Two-blade propeller that turns anticlockwise, seen from above, on a toy quadcopter. Owners break propellers and replace them with one small screwdriver. 120,000 a year, plus spares. Heights above ground, mm.

- Lift: 0.50 N at 4,500 rpm in hover, 0.95 N at full power, for at most 12.8 mN m.
- The next rotor's axis is 170 away. The body's roof, at the blades' height, comes within 83.5 of a rear rotor's axis.
- Shaft: 2.0 across, tip z 87.5 with a 0.3 chamfer, a flat 0.35 deep from z 80 up, and a 1.25 cross hole at z 83, square through the flat.
- Upper bearing: top z 72.5. The shaft can drop 0.3 at rest, and the propeller must not rub.
- Pod cap: 7.4 hole, up to z 79.7.
- Bright dome, pressed in once for good: skirt 6.2 across, 2.8 long, with a 0.15 bead 1.6 below its seat and a 4.1 hollow.

A large slow disc hovers on the least power, and 154 mm across leaves 16 mm to the neighbour and 6.5 mm to the body's roof, which sets the limit. The blades are widest, 20 mm, at a third of the radius, and pitched about 14° there. They thin from 1.5 mm near the hub to 0.8 mm at the tip. Polypropylene bends in a knock where stiffer plastics crack.

The bore has a flat and ends in a cone that seats on the shaft's chamfer. Turn and height are then both fixed, and the 1.2 mm cross screw finds its hole without searching. The hub's lower sleeve is 6.5 mm across, to pass the cap, and its narrow end stops 0.6 mm above the bearing, so 0.3 mm remains when the shaft drops.

The dome's socket has a groove for the bead, shallow enough to strip off its core. A 1.3 mm post inside the dome's hollow takes the gate, so no stub lifts the dome off its seat.

CAD program (CadQuery, mm):

```python
"""Propeller CCW."""

import cadquery as cq

DRAFT = 0.6
GEAR_Z = 45
SHAFT_D = 2
SHAFT_L = 42.5
SHAFT_TIP = 0.3
BEARING_W = 2.5
BEARING_Z = (52, 70)
SHAFT_FLAT, SHAFT_FLAT_Z = 0.35, 80  # the flat clocks the propeller to the cross hole
SHIM_D = 3.2
END_PLAY = 0.3
PROP_R, HUB_D, HUB_Z, HUB_TOP, SLEEVE_D, SLEEVE_LOW = 77, 10.4, 87.3, 93.4, 6.5, 78.5
ROOT_ROWS = [(2.5, 3.9, 91.6, -3.8, 88.9, 4.2, 1.7), (4.7, 4.8, 91.85, -4.8, 88.75, 2.8, 1.05), (6.8, 5.6, 92.05, -5.6, 88.6, 1.85, 0.65)]  # the blend into the hub
BLADE_ROWS = [(9, 6.3, 92.2, -6.3, 88.5, 1.5, 0.5), (17, 8.5, 92.6, -8.6, 88.2, 1.25, 0.5), (26, 9.6, 92.9, -9.8, 88.1, 1.1, 0.55), (38, 9, 93, -9.3, 88.4, 0.95, 0.6),
              (51, 7.9, 92.9, -8.4, 89, 0.9, 0.65), (64, 6.9, 92.8, -7.5, 89.5, 0.85, 0.65), (79, 5.8, 92.6, -6.5, 90.1, 0.8, 0.7)]
BLADE_CAMBER, TIP_R = 0.045, 4.5
PROP_PILOT_D = 0.95
PROP_SCREW_Z = 83
PROP_SCREW_SEAT = 2.3
PROP_SEAT_Z = 77.5
PROP_VENT_D = 1.1
DOME_SKIRT_D = 6.2
DOME_BEAD, DOME_BEAD_DEPTH, DOME_GRIP = 0.15, 1.6, 0.02  # the bead is as high as the hub can strip from its core
DOME_SOCKET_DEPTH, GATE_POST_D, GATE_POST_AT = 3, 1.3, (0, -1.25)


def turned(points):
    """An outline of (radius, height) revolved about the Z axis."""
    return cq.Workplane("XZ").polyline(points).close().revolve(360, (0, 0, 0), (0, 1, 0))


def dome_bead(r, height):
    """The ring round the dome's skirt, with a lead-in below; its origin is on the hub's top face."""
    return turned([(0, 0.45 - DOME_BEAD_DEPTH), (r - 0.05, 0.45 - DOME_BEAD_DEPTH), (r + height, 0.2 - DOME_BEAD_DEPTH), (r + height, -0.1 - DOME_BEAD_DEPTH),
                   (r - 0.05, -0.75 - DOME_BEAD_DEPTH), (0, -0.75 - DOME_BEAD_DEPTH)])


def blade_section(row):
    x, y0, z0, y1, z1, thick, edge = row
    # The crown of the section's middle line
    yc, zc = (y0 + y1) / 2, (z0 + z1) / 2 + BLADE_CAMBER * (y0 - y1)
    return (
        cq.Workplane("YZ", origin=(x, 0, 0))
        .moveTo(y0, z0 + edge / 2)
        .threePointArc((yc, zc + thick / 2), (y1, z1 + edge / 2))
        .lineTo(y1, z1 - edge / 2)
        .threePointArc((yc, zc - thick / 2), (y0, z0 - edge / 2))
        .close()
        .val()
    )


def blade():
    root, span = (cq.Workplane(obj=cq.Solid.makeLoft([blade_section(row) for row in rows])) for rows in ([*ROOT_ROWS, BLADE_ROWS[0]], BLADE_ROWS))
    tip = (
        cq.Workplane("XY", origin=(0, 0, 80))
        .polyline([(PROP_R - 12, 12), (PROP_R - 12, 7.2), (PROP_R, 5.4), (PROP_R, -6.1), (PROP_R - 12, -7.8), (PROP_R - 12, -12), (85, -12), (85, 12)])
        .close()
        .extrude(20)
        .edges("|Z")
        .edges(">>X[-2]")
        .fillet(TIP_R)
    )
    return root.union(span.cut(tip))


end, r, rim, fit = BEARING_Z[1] + BEARING_W + 2 * END_PLAY, SLEEVE_D / 2, HUB_D / 2 - 0.25, SHAFT_D + 0.04
prop = (
    cq.Workplane("XZ")
    .moveTo(0, end)
    .lineTo(SHIM_D / 2, end)
    .lineTo(2, end + 0.8)
    .lineTo(2.1, SLEEVE_LOW)
    .lineTo(r - 0.09, SLEEVE_LOW)
    .lineTo(r, HUB_Z)
    .lineTo(rim - 0.5, HUB_Z)
    .threePointArc((rim - 0.2, HUB_Z + 0.15), (rim, HUB_Z + 0.6))
    .threePointArc((HUB_D / 2, (HUB_Z + HUB_TOP) / 2), (rim, HUB_TOP - 0.3))
    .lineTo(rim - 0.3, HUB_TOP)
    .lineTo(0, HUB_TOP)
    .close()
    .revolve(360, (0, 0, 0), (0, 1, 0))
)
one = blade()
prop = prop.union(one).union(one.rotate((0, 0, 0), (0, 0, 1), 180))

# The dome's socket with its groove
socket_r, socket_z = (DOME_SKIRT_D - DOME_GRIP) / 2, HUB_TOP - DOME_SOCKET_DEPTH
prop = prop.cut(turned([(0, HUB_TOP), (socket_r + 0.2, HUB_TOP), (socket_r, HUB_TOP - 0.2), (socket_r, socket_z), (0, socket_z)]))
prop = prop.cut(dome_bead(DOME_SKIRT_D / 2, DOME_BEAD).translate((0, 0, HUB_TOP)))

# The bore has a flat, and ends in a cone that seats on the shaft's tip: so the screw's cross holes meet
tip, flat = GEAR_Z + SHAFT_L, fit / 2 - SHAFT_FLAT
seat = [(0, end), (fit / 2 + 0.15, end), (fit / 2 + 0.05, end + 0.15), (fit / 2, PROP_SEAT_Z), (fit / 2, tip - SHAFT_TIP - 0.02),
        (PROP_VENT_D / 2, tip - SHAFT_TIP + (SHAFT_D - PROP_VENT_D) / 2), (PROP_VENT_D / 2, HUB_TOP), (0, HUB_TOP)]
key = (
    cq.Workplane("YZ")
    .polyline([(flat + 0.5, SHAFT_FLAT_Z + 0.2), (flat, SHAFT_FLAT_Z + 0.9), (flat, HUB_TOP), (flat + 0.5, HUB_TOP)])
    .close()
    .extrude(2, both=True)
)
prop = prop.cut(turned(seat).cut(key))
prop = prop.cut(cq.Workplane("XZ", origin=(0, r + 1, PROP_SCREW_Z)).circle(2.5 / 2).extrude(r + 1 - PROP_SCREW_SEAT))
prop = prop.cut(cq.Workplane("XZ", origin=(0, r, PROP_SCREW_Z)).circle(PROP_PILOT_D / 2).extrude(2 * r + 1))

# The melt enters by a post inside the dome's hollow, so that no gate stub stands on the dome's seat
post = cq.Workplane("XY", origin=(*GATE_POST_AT, socket_z)).circle(GATE_POST_D / 2).extrude(DOME_SOCKET_DEPTH, taper=DRAFT)

result = prop.union(post)
```
